The gearbox of a robot vacuum's brush roller needs its inner half, which carries the motor and the output bearing. Measure from the motor's axis, along the line to the roller, and from the face that meets the roller's housing. The motor sits on that face with a 10 mm spigot and two M2.5 screws 16 mm apart across the line. A 3 mm gear pin stands at 21.0 mm and the roller's axis at 39.4 mm, where a 10 × 15 × 4 mm sealed bearing takes about 17 N. There the case also centres itself in an 18.2 mm bore. Fixing screws of 2.9 mm enter the housing at 25.4 mm, ±22 mm. The gears inside are 32 and 27.5 mm across. The lid joins 5 mm from the face. Room is 41.6 mm wide, or 52.4 mm within 5.5 mm of the face. Floor dust surrounds it. Make 200,000 a year.

Motor heat and a pressed bearing call for a stiff plastic that doesn't creep much, so this half is moulded in glass-filled nylon with 2 mm walls. The outline is a band round the motor seat, the two gears and four lid screws, with about 0.5 mm of air outside the teeth. At 40.4 mm it fits the 41.6 mm space.

The bearing sits in a 14.94 mm bore, a light press for its 15 mm ring. The wall alone is too thin to hold a 4 mm bearing, so an 18 mm boss stands 3 mm proud of the face. The boss houses half of the bearing, stops it with a 13.4 mm lip, and centres the whole case in the housing. One feature therefore sets the roller's alignment.

Two ears on the mounting face take the fixing screws, where the wider room allows them. A boss steadies the free end of the gear pin in a 3.1 mm seat. Round the open edge a rebate takes the lid's tongue, which locates the halves and makes the path for dust longer.

The part in CadQuery (millimetres):

```python
"""Roller case. The motor's axis is the z axis, and the roller's runs parallel to it at x = 39.4. The face that meets the housing is at z = 16, the seam with the lid at z = 11, and the lid's far side at z = 0."""

import math
import cadquery as cq

CASE = 2  # wall of the case
CLEAR = 3.2
SMALL_CLEAR = 2.4  # ST2.2
PIN_D = 3
LEAD_IN = 0.4
SECOND_WHEEL = (0.6, 52)
SECOND_PINION = (0.8, 13)
BRUSH_WHEEL = (0.8, 33)
ROLLER_PINION = (0.6, 18)


def centres(a, b):
    return a[0] * (a[1] + b[1]) / 2


def polar(r, angle, about=(0, 0)):
    return (about[0] + r * math.cos(math.radians(angle)), about[1] + r * math.sin(math.radians(angle)))


def both(*points):
    """Each point and its mirror image on the other side."""
    return [(x, side * y) for x, y in points for side in (-1, 1)]


MOTOR_SCREWS = both((0, 8))
BRUSHED = (27.7, 47, 10, 2.3)
ROLLER_D = 40
ROLLER_Z = ROLLER_D / 2
ROLLER_CASE_HEIGHT = 16
ROLLER_SECOND_AT = centres(ROLLER_PINION, SECOND_WHEEL)
ROLLER_AT = ROLLER_SECOND_AT + centres(SECOND_PINION, BRUSH_WHEEL)
ROLLER_CASE_SCREWS, ROLLER_SPLIT = both((-9, 14), (13, 17)), 11
ROLLER_CASE_EAR, ROLLER_CASE_EAR_Z, ROLLER_BOSS_D = 22, 34, 18
BEARING_SEAT = 14.94
BEARING_LIP = 13.4


def level(z):
    return cq.Workplane("XY", origin=(0, 0, z))


def hull(z, circles, grow=0):
    """The outline that a band takes round circles (x, y, r), at level z."""
    circles = [(x, y, r + grow) for x, y, r in circles]
    touched = [
        max(circles, key=lambda c: c[0] * math.cos(a) + c[1] * math.sin(a) + c[2])
        for a in (math.radians(k + 0.4) for k in range(360))
    ]
    circles = [c for c, before in zip(touched, touched[-1:] + touched) if c != before]
    ways = [
        math.degrees(math.atan2(b[1] - a[1], b[0] - a[0]) - math.acos((a[2] - b[2]) / math.dist(a[:2], b[:2])))
        for a, b in zip(circles, circles[1:] + circles[:1])
    ]
    outline = level(z)
    for k, (x, y, r) in enumerate(circles):
        turn = (ways[k] - ways[k - 1]) % 360
        start, middle, end = (polar(r, ways[k] - turn * part, (x, y)) for part in (1, 0.5, 0))
        outline = outline.lineTo(*start) if k else outline.moveTo(*start)
        outline = outline.threePointArc(middle, end)
    return outline.close()


def turned(profile, x=0):
    """A solid of revolution about an upright axis; profile: (r, z)."""
    return cq.Workplane("XZ", origin=(x, 0, 0)).polyline(profile).close().revolve(360, (0, 0), (0, 1))


def seat(d, x, z0, z1):
    """Room for a pin, shaft, bush or bearing, with a lead-in at its mouth at z0."""
    lead = z0 + math.copysign(LEAD_IN, z1 - z0)
    return turned([(0, z0), (d / 2 + LEAD_IN, z0), (d / 2, lead), (d / 2, z1), (0, z1)], x)


def journal(d, x, z0, z1):
    """An upright stub, with a lead-in at its end at z1."""
    lead = z1 - math.copysign(LEAD_IN, z1 - z0)
    return turned([(0, z0), (d / 2, z0), (d / 2, lead), (d / 2 - LEAD_IN, z1), (0, z1)], x)


ROLLER_CASE_PLAN = [
    (0, 0, 13),
    (ROLLER_SECOND_AT, 0, 18.6),
    (ROLLER_AT, 0, 16.3),
    *((x, y, 3.2) for x, y in ROLLER_CASE_SCREWS),
]
ROLLER_CASE_HOLES = both((ROLLER_Z + ROLLER_AT - ROLLER_CASE_EAR_Z, ROLLER_CASE_EAR))


def make_roller_case():
    top, ears = ROLLER_CASE_HEIGHT, ROLLER_CASE_HOLES
    floor, depth = top - CASE, top - ROLLER_SPLIT

    # Half of a gearcase, open at the seam and closed at the top
    case = level(floor).center(ears[0][0], 0).slot2D(2 * ROLLER_CASE_EAR + 7, 7, 90).extrude(CASE)
    case = case.union(hull(ROLLER_SPLIT, ROLLER_CASE_PLAN).extrude(depth, taper=0.6))
    room = hull(ROLLER_SPLIT, ROLLER_CASE_PLAN, grow=-CASE).extrude(depth - CASE, taper=0.6)
    case = case.cut(room.faces(">Z").edges().fillet(0.4 * CASE))

    # The room for the lid's tongue, from the seam
    case = case.cut(hull(ROLLER_SPLIT, ROLLER_CASE_PLAN, grow=-0.88).extrude(1.2, taper=2))

    # Screw posts, with room for the shank
    case = case.union(level(floor).pushPoints(ROLLER_CASE_SCREWS).circle(5 / 2).extrude(CASE - depth, taper=0.6))
    case = case.cut(
        level(ROLLER_SPLIT).pushPoints(ROLLER_CASE_SCREWS).circle(SMALL_CLEAR / 2).extrude(depth, taper=-0.55)
    )

    # Motor seat
    case = case.cut(seat(BRUSHED[2] + 0.2, 0, top, floor))
    case = case.cut(level(floor).pushPoints(MOTOR_SCREWS).circle(2.7 / 2).extrude(CASE))

    # Seat for the second wheel's pin
    case = case.union(level(13.5).center(ROLLER_SECOND_AT, 0).circle(6.4 / 2).extrude(floor - 13.5))
    case = case.cut(seat(PIN_D + 0.1, ROLLER_SECOND_AT, 13.5, top - 0.95))

    # a sealed 6700 bearing carries the roller and keeps the dirt out
    case = case.union(journal(ROLLER_BOSS_D, ROLLER_AT, top, top + 3))
    case = case.cut(seat(BEARING_SEAT, ROLLER_AT, floor, top + 2))
    case = case.cut(level(top + 2).center(ROLLER_AT, 0).circle(BEARING_LIP / 2).extrude(1))

    return case.cut(level(floor).pushPoints(ears).circle(CLEAR / 2).extrude(CASE))


result = make_roller_case()
```
